This plate closes the arm clamp of a small racing quadcopter and carries its electronics at the tail. Take the midpoint of the four arm bolts as datum, nose toward −y. The plate lies on 4 mm thick arms. M3 bolts come up at (±18, ±16.5) into bought broaching nuts that need a 4.2 mm hole and at least 1.5 mm of depth, each pulled down with about 800 N. A knocked arm adds 1.6 N m of bending. Two M2.5 posts stand at (±11, 53) and bring down 4 N between them in a hard turn. A board stack on M2 countersunk screws sits on a 20 x 20 mm pattern centred at y = 33.5, and a second 20 x 20 pattern for M3 countersunk screws is centred on the datum. No screw head there may stand out below. We build 1,000 a year for use on damp ground.

From the bolts to the posts is 36.5 mm, so 4 N gives 146 N mm. Even on the 13 mm left beside window and countersinks, 2 mm thick, that is 146 / (13 x 4 / 6) = 17 MPa, which is little. A knocked arm's 1.6 N m tells most not at the 37 mm waist but across the 27 mm left beside the M3 countersinks, where it gives 1,600 / (27 x 4 / 6) = 89 MPa. That leaves carbon-fibre epoxy laminate of 600 MPa a factor of about 7. Under each nut's 5.6 mm flange the bolt's 800 N presses with 74 MPa on a ring of 10.8 mm².

It is routed from 2 mm carbon-fibre epoxy sheet, which needs no tooling. That thickness holds the nut's 1.5 mm shank and the deepest countersink, 1.8 mm for M3, with 0.2 mm of straight hole left. All eight board holes are sunk from below, and the M2 and M3 screws lie flush with the underside. The cone of a standard M3 countersunk socket head runs out to 6.72 mm, so in a 6 mm countersink it could stand out by 0.36 mm, against the arms. These four are therefore sunk to 6.8 mm across. The outline spreads round the bolts, draws in between them and runs back as a 28 mm wide tail.

The part in FreeCAD (millimetres):

```python
"""Upper plate."""

import math

import FreeCAD as App
import Part
from FreeCAD import Vector

MAIN_T = 2
POST_HOLE = 2.7
BOLT_X, BOLT_Y = 18, 16.5
POST_X, TAIL_Y = 11, 53
CORNERS = [(1, -1), (-1, -1), (-1, 1), (1, 1)]          # front left, front right, rear right, rear left
BOLTS = [(sx * BOLT_X, sy * BOLT_Y) for sx, sy in CORNERS]
TAIL_POSTS = [(POST_X, TAIL_Y), (-POST_X, TAIL_Y)]
UPPER_OUTLINE = [(0, -12.5, 6), (13, -20.8, 6), (21.5, -22, 4), (23.8, -14.5, 4), (15.3, 0, 22), (24.3, 17.5, 5), (14, 28, 16), (14, 56, 3), (7, 56, 3), (0, 50, 6)]
UPPER_WINDOWS = [[(0, 14, 1), (5, 19.5, 1.5), (0, 31, 1)], [(0, 33, 1), (6, 40, 1.5), (0, 47, 1)]]
NUT_HOLE = 4.2
STACK_PITCH, STACK_Y = 20, 33.5
CENTRE_HOLE, CENTRE_SINK, STACK_HOLE, STACK_SINK = 3.2, 6.8, 2.2, 4.5      # an M3 head's cone runs out to 6.72
STACK_HOLES = [(sx * STACK_PITCH / 2, sy * STACK_PITCH / 2) for sx, sy in CORNERS]


def rounded(corners):
    """A closed outline through corners (x, y, radius)."""
    arcs = []
    for i, (x, y, radius) in enumerate(corners):
        corner = Vector(x, y, 0)
        back = (Vector(*corners[i - 1][:2], 0) - corner).normalize()
        ahead = (Vector(*corners[(i + 1) % len(corners)][:2], 0) - corner).normalize()
        half_angle = back.getAngle(ahead) / 2
        setback = radius / math.tan(half_angle)
        inward = (back + ahead).normalize()
        arcs.append((corner + back * setback,
                     corner + inward * (radius / math.sin(half_angle) - radius),
                     corner + ahead * setback))
    edges = []
    for i, (start, middle, end) in enumerate(arcs):
        edges.append(Part.Arc(start, middle, end).toShape())
        edges.append(Part.LineSegment(end, arcs[(i + 1) % len(arcs)][0]).toShape())
    return Part.Face(Part.Wire(edges))


def other_side(corners):
    return [(-x, y, r) for x, y, r in corners]


def whole(half):
    return half + other_side([c for c in half[::-1] if c[0]])


def both_sides(half):
    return rounded(whole(half))


plate = both_sides(UPPER_OUTLINE).extrude(Vector(0, 0, MAIN_T))
cutters = [both_sides(w).extrude(Vector(0, 0, MAIN_T)) for w in UPPER_WINDOWS]
for x, y in BOLTS:
    cutters.append(Part.makeCylinder(NUT_HOLE / 2, MAIN_T, Vector(x, y, 0)))
for x, y in TAIL_POSTS:
    cutters.append(Part.makeCylinder(POST_HOLE / 2, MAIN_T, Vector(x, y, 0)))
for middle, hole, sink in ((0, CENTRE_HOLE, CENTRE_SINK), (STACK_Y, STACK_HOLE, STACK_SINK)):
    for x, y in STACK_HOLES:
        base = Vector(x, middle + y, 0)
        cutters.append(Part.makeCylinder(hole / 2, MAIN_T, base))
        cutters.append(Part.makeCone(sink / 2, hole / 2, (sink - hole) / 2, base))

result = plate.cut(cutters)
Part.show(result)
```
